Two cross beams under the deck of a subsea vehicle pass the crane's pull from a central spine to sloping rods. Design one beam. Datum: its mid-length, on the deck's underside.

- The spine, 40 wide and 30 high, is welded to one side at the middle, its top level with the deck's underside.
- Two 12 mm rods are welded to the underside, centred 159 to each side and leaning outward at 33° from the vertical.
- Two M8 bolts come down from the deck, 90 to each side. Each runs in a steel tube 12 outside, welded in and dressed flush.
- Lift load: 3.7 kN upward at the middle, with the swell's factor of three included.
- Seawater to 1500 m; it must flood and drain. The welded frame of spine, beams and rods carries a zinc anode.
- 40 a year.

This is a short beam in bending: 3.7 kN at the middle of a 318 mm span gives 1.85 kN × 159 mm = 294 N m. Box tube in 316, 40 × 30 with a 3 mm wall, sees about 90 MPa, against a yield near 205. This steel welds readily and lies in seawater uncoated, but only with the frame's zinc anode in good order: without it, the crevice against the deck would corrode.

The tube is 30 high to match the spine, so both lie flat against the deck. At 350 long it runs about 9 past each rod's weld. The 12 mm holes for the bolts' tubes go through both walls at ±90, where the bending moment is less than half. Those tubes take the bolts' clamping, so the thin walls are not squeezed together. The ends stay open, and water runs in and out. Sawing to length and drilling in a jig is all the work it needs.

CAD program (FreeCAD, mm):

```python
"""Top beam. x runs along it and z up; the origin is the centre of the section, 15 below the deck's underside."""

import FreeCAD as App
import Part
from FreeCAD import Vector

BOX_WIDTH, BOX_HEIGHT, BOX_WALL, TOP_BEAM_LENGTH, TOP_BOLT_X = 40, 30, 3, 350, 90
SLEEVE_D = 12  # a tube welded through the box at each bolt and dressed flush


def rounded_bar(width, height, radius):
    bar = Part.makeBox(length, width, height, Vector(-length / 2, -width / 2, -height / 2))
    long_edges = [e for e in bar.Edges if abs(e.Length - length) < 1e-6]
    return bar.makeFillet(radius, long_edges)


length = TOP_BEAM_LENGTH
bolts = (-TOP_BOLT_X, TOP_BOLT_X)

tube = rounded_bar(BOX_WIDTH, BOX_HEIGHT, BOX_WALL + 0.5)
tube = tube.cut(rounded_bar(BOX_WIDTH - 2 * BOX_WALL, BOX_HEIGHT - 2 * BOX_WALL, 0.5))
for x in bolts:
    tube = tube.cut(Part.makeCylinder(SLEEVE_D / 2, BOX_HEIGHT, Vector(x, 0, -BOX_HEIGHT / 2)))

result = tube
Part.show(result)
```
